A table lamp with an overhanging shade needs at least 0.85 kg of ballast, as low as possible, hidden in its foot. Measured from the table, a felt ring 2 mm thick, 150 mm outside and 40 mm inside, lies under the ballast. A 16 mm spacer tube stands on its middle at 15.7 mm. An M10 threaded tube runs down the axis and takes a nut from below, 16 mm across flats and 5 mm high, on a toothed washer 18 mm across and 0.9 mm thick. Nut and washer must stay clear of the table and within reach of a socket. The cover around it is 158.4 mm inside. Yearly need: 20,000.

Grey iron gives the mass in little height and casts easily in sand. A disc 154 mm across and 7 mm thick comes to about 0.95 kg and leaves 2.2 mm to the cover.

The nut needs a recess, and the spacer needs a seat higher than the plate. One shape does both: the middle is raised by 6.7 mm over a recess 7 mm deep. The wall there is 6.7 mm on top and 5.8 mm at its slanted side, close enough to the plate's 7 that the casting cools evenly. The recess opens downward and needs no core.

Washer and nut take 5.9 mm of the recess, so the nut ends 3.1 mm above the table. The recess widens from 31 to 38 mm, which admits a socket. The rim has 2 degrees of draft and, but for its upper edge, the corners are rounded for the sand. The 10.5 mm hole is drilled, and paint keeps off rust.

CAD program (CadQuery, mm):

```python
"""Weight. A plate, raised in the middle over a recess for the nut. Z = 0 is its underside, 2 mm above the table."""

import math
import cadquery as cq

THREAD_HOLE = 10.5
DRAFT = 2  # degrees, on the rim
LEAN = math.tan(math.radians(DRAFT))
BASE_H = 58.5
BASE_T = 0.8
WEIGHT_D, WEIGHT_T, WEIGHT_HUB_D, WEIGHT_ROOM_D = 154, 7, 44, 38
PAD_T = 2
SPACER_L = 42
WEIGHT_H = BASE_H - BASE_T - SPACER_L - PAD_T


def turned(outline):
    """The solid that an outline of (radius, height, corner radius) sweeps about Z."""
    points = [point[:2] for point in outline]
    half = cq.Sketch().polygon(points + points[:1])
    for r, z, corner in [point for point in outline if any(point[2:])]:
        half = half.vertices(cq.selectors.NearestToPointSelector((r, z, 0))).fillet(corner).reset()
    return cq.Workplane("XZ").placeSketch(half).revolve(360, (0, 0, 0), (0, 1, 0))


weight = turned([(0, WEIGHT_T), ((WEIGHT_ROOM_D - WEIGHT_T) / 2, WEIGHT_T, 3), (WEIGHT_ROOM_D / 2, 0, 1.5), (WEIGHT_D / 2 - WEIGHT_T * LEAN, 0, 1.5), (WEIGHT_D / 2, WEIGHT_T),
                 (WEIGHT_HUB_D / 2, WEIGHT_T, 3), ((WEIGHT_HUB_D - WEIGHT_H + WEIGHT_T) / 2, WEIGHT_H, 4), (0, WEIGHT_H)])
weight = weight.faces(">Z").workplane(origin=(0, 0, 0)).hole(THREAD_HOLE)

result = weight
```
